Job: carry a brass wheel and pass its torque, 0.106 N m at stall, to a hardened steel wheel. It turns in two brass bushes at up to 1,160 rpm.

Datum: z = 0 at the lower bush's thrust face.
- Lower bush: 2.00 mm bore, from z = 0 down to -1.8; open to -2.4.
- Upper bush: thrust face at z = 4.45, 2.00 mm bore up to 6.25; ceiling at 7.2. Leave about 0.2 mm of end play.
- Carried wheel: 3.00 mm H6 bore, web 1.7 mm thick, to sit from z = 0.1 to 1.8. It goes on from below.
- Driven wheel: 48 teeth, module 0.3, 20°, shift -0.4, axes 9.00 mm apart, face z 2.15 to 4.15.

Each bush sees up to about 45 N. Grease throughout; 20,000 pieces a year.

Twelve teeth fill the 9.00 mm centre distance, shifted +0.4 against undercut and to match the wheel. Their root is only 3.09 mm, so I leave the piece solid and turn journals on both ends.

The tooth force is 0.106 / 0.0018 = 59 N on a 2 mm face. Between steel flanks this small it gives roughly 1,500 MPa of contact stress, so the steel is 16MnCr5, case-hardened. Journals and seat are ground afterwards.

The journals are 1.99 mm by 1.8 mm, with tapered ends that find the bushes. The body between them is 4.25 mm long, which leaves the 0.2 mm of end play.

The wheel slides over the lower journal and presses onto a 3.015 mm seat until it meets the ends of the teeth at z = 1.8. The seat shows 0.1 mm below the wheel as a steel thrust face. The teeth run from 1.8 to 4.25 mm and overlap the driven wheel on both sides.

The model, in CadQuery:

```python
"""Second pinion. Pinion, seat and both journals in one piece; z = 0 is its lower thrust face."""

import math
import cadquery as cq

LEAD_IN, LEAD_SIDE = 0.3, 0.1  # length of a lead-in, and what it takes off a side of a thin piece
PLATE_TOP = 22.7
TOWER_TOP = 27.6
SPOT_DEPTH = 0.1


class Gear:
    def __init__(
        self,
        module,
        teeth,
        shift,
        angle=20,
        blank=0,  # outside diameter, where the tips are cut short
        backlash=0.02,  # off each tooth
    ):
        self.module, self.teeth, self.shift = module, teeth, shift
        self.angle, self.blank, self.backlash = angle, blank, backlash

    @property
    def tip_d(self):
        return self.blank or self.module * (self.teeth + 2 + 2 * self.shift)

    @property
    def root_d(self):
        return self.module * (self.teeth - 2.5 + 2 * self.shift)


FIRST_PINION = Gear(0.3, 12, 0.4, blank=4.36)
SECOND_PINION = FIRST_PINION
PIN_D = 1.99
BUSH_FLANGE_T = 0.4
FOOT_Z = PLATE_TOP - SPOT_DEPTH
FIRST_Z = FOOT_Z + BUSH_FLANGE_T
FIRST_L = 3.3
THIRD_Z = FIRST_Z + FIRST_L
THIRD_L = 5.95
SECOND_Z = TOWER_TOP + BUSH_FLANGE_T
SECOND_JOURNAL_L = 1.8
SECOND_L = THIRD_Z + THIRD_L - SECOND_Z
BELL_WEB = 1.7
PROUD = 0.1  # each pinion stands this far through its wheel, as a thrust face
SMALL_SEAT_D = 3
SMALL_PRESS = 0.015


def polar(r, a):
    return r * math.cos(a), r * math.sin(a)


def flank(gear, low, high, count=6):
    """(radius, half angle of the tooth) along an involute flank."""
    alpha = math.radians(gear.angle)
    base = gear.module * gear.teeth * math.cos(alpha) / 2
    thick = gear.module * (math.pi / 2 + 2 * gear.shift * math.tan(alpha)) - gear.backlash
    roll = lambda a: math.tan(a) - a
    radii = [low + (high - low) * k / (count - 1) for k in range(count)]
    return [(r, thick / (gear.module * gear.teeth) + roll(alpha) - roll(math.acos(min(base / r, 1)))) for r in radii]


def gear_outline(gear, z):
    """Involute teeth with round roots; a tooth stands on +x."""
    root, tip, pitch = gear.root_d / 2, gear.tip_d / 2, math.tau / gear.teeth
    side = flank(gear, root + gear.module / 4, tip)
    outline = cq.Workplane("XY", origin=(0, 0, z)).moveTo(*polar(side[0][0], -side[0][1]))
    for k in range(gear.teeth):
        rise = [polar(r, k * pitch - a) for r, a in side]
        fall = [polar(r, k * pitch + a) for r, a in reversed(side)]
        outline = (
            outline.spline(rise[1:], includeCurrent=True)
            .threePointArc(polar(tip, k * pitch), fall[0])
            .spline(fall[1:], includeCurrent=True)
            .threePointArc(polar(root, (k + 0.5) * pitch), polar(side[0][0], (k + 1) * pitch - side[0][1]))
        )
    return outline.close()


def turned(*profile):
    """A solid of revolution about z through (diameter, z) corners."""
    return (
        cq.Workplane("XZ")
        .polyline([(d / 2, z) for d, z in profile])
        .close()
        .revolve(360, (0, 0, 0), (0, 1, 0))
    )


def seat_profile(d, end, shoulder):
    """(diameter, z) along a wheel's seat, from its lead-in to the ends of the pinion's teeth."""
    return [(d - 2 * LEAD_SIDE, end), (d, end + math.copysign(LEAD_IN, shoulder - end)), (d, shoulder)]


def journal_profile(end, shoulder):
    return [(PIN_D - LEAD_IN, end), (PIN_D, end + math.copysign(LEAD_IN, shoulder - end)), (PIN_D, shoulder)]


shoulder, top = BELL_WEB + PROUD, SECOND_L + SECOND_JOURNAL_L
result = (
    gear_outline(SECOND_PINION, shoulder)
    .extrude(SECOND_L - shoulder)
    .union(turned((0, -SECOND_JOURNAL_L), *journal_profile(-SECOND_JOURNAL_L, 0), *seat_profile(SMALL_SEAT_D + SMALL_PRESS, 0, shoulder), (0, shoulder)))
    .union(turned((0, top), *journal_profile(top, SECOND_L), (0, SECOND_L)))
)
```
